Job: carry a torch lead and two motor leads through a robot's forearm joint, clear of its gearing and grease. The part turns with the forearm.

Datum: z = 0 on the front face of the forearm's adapter, z forward along the joint axis.
- Adapter: 52 mm bore from z = −19 to 0, with an O-ring at its front; three M3 threads on a 61 circle.
- Gearing: 55 mm bore from z = −80 to −19, up to 2,150 rpm.
- Lip seal for a 52 shaft, fixed in the elbow's wall, from z = −96 to −91. The wall's rear face lies at z = −99.
- The forearm's opening in front is 92 mm wide.
- Leads: one of 20 mm and two of 7 mm, inside a 40 mm circle; they twist through ±170° at 430°/s.
- Number a year: 400.

The tube hangs from the adapter and reaches back through the gearing and the seal. Its outside is 51.96 mm from the flange to a short taper at the rear end. That fits the adapter's bore, suits the seal and clears the fast 55 mm bore by 1.5 mm.

Inside, 44.45 mm leaves over 2 mm round the leads, with a 3.8 mm wall. That bore is a stock size of thick-walled C45 tube, so it needs no boring. Steel gives the lip seal a hard enough track at 0.2 m/s, and blackening keeps off rust.

At the front a flange 68 mm across and 3 mm thick takes three M3 screws. They only hold the tube in place, since it carries no joint load. The flange lies well inside the forearm's opening.

The tube ends at z = −119, 20 mm behind the wall, so the leads bend clear of the seal and the casting's edge. Both ends of the bore have a smooth radius of 1.5 mm, because the leads move against them. A 1 mm chamfer would leave two 135° corners at each end, which would chafe a twisting lead.

Outside, the rear end has a smooth 20° taper, 2 mm deep and 5.5 mm long. This end enters the seal from the gearing side, against the lip, where a 52 mm shaft needs about 4 mm off the diameter at a shallow angle; a 1 mm chamfer at 45° would take off only 2 mm. A 2 mm radius blends the taper into the cylinder, so that no edge cuts the lip, and the taper ends well behind the seal. Between it and the bore's radius, the wall keeps a flat end 0.25 mm wide.

The model, in CadQuery:

```python
"""J4 guard tube."""

import cadquery as cq

SLIP = 0.04  # a spigot's clearance in its H7 seat
J4_TUBE_D = 52

J4_TUBE_L, J4_TUBE_FLANGE, J4_TUBE_BORE = 119, 3, 44.45
J4_MOUTH_R = 1.5  # the leads rub on both ends of the bore
J4_TAPER = (2, 5.5)  # depth and length, 20 degrees: it opens the seal's lip
J4_TUBE_R = J4_TUBE_D / 2 - SLIP / 2
J4_TUBE = [
    (J4_TUBE_BORE / 2, -J4_TUBE_L),
    (J4_TUBE_R - J4_TAPER[0], -J4_TUBE_L),
    (J4_TUBE_R, J4_TAPER[1] - J4_TUBE_L),
    (J4_TUBE_R, 0),
    (34, 0),
    (34, J4_TUBE_FLANGE),
    (J4_TUBE_BORE / 2, J4_TUBE_FLANGE),
]

# A turned piece about Z
tube = cq.Workplane("XZ").polyline(J4_TUBE).close().revolve(360, (0, 0, 0), (0, 1, 0))

# Flange rim, bore mouths and the end of the taper
tube = tube.faces(">Z").edges(cq.selectors.RadiusNthSelector(-1)).chamfer(0.5)
tube = tube.edges("%CIRCLE").edges(cq.selectors.RadiusNthSelector(0)).fillet(J4_MOUTH_R)
tube = (
    tube.edges("%CIRCLE")
    .filter(lambda e: abs(e.Center().z - (J4_TAPER[1] - J4_TUBE_L)) < 0.01)
    .fillet(2)
)

# M3 clearance holes through the flange
bolts = (
    cq.Workplane("XY")
    .polarArray(61 / 2, 90, 360, 3)
    .circle(3.4 / 2)
    .extrude(J4_TUBE_FLANGE)
)

result = tube.cut(bolts)
```
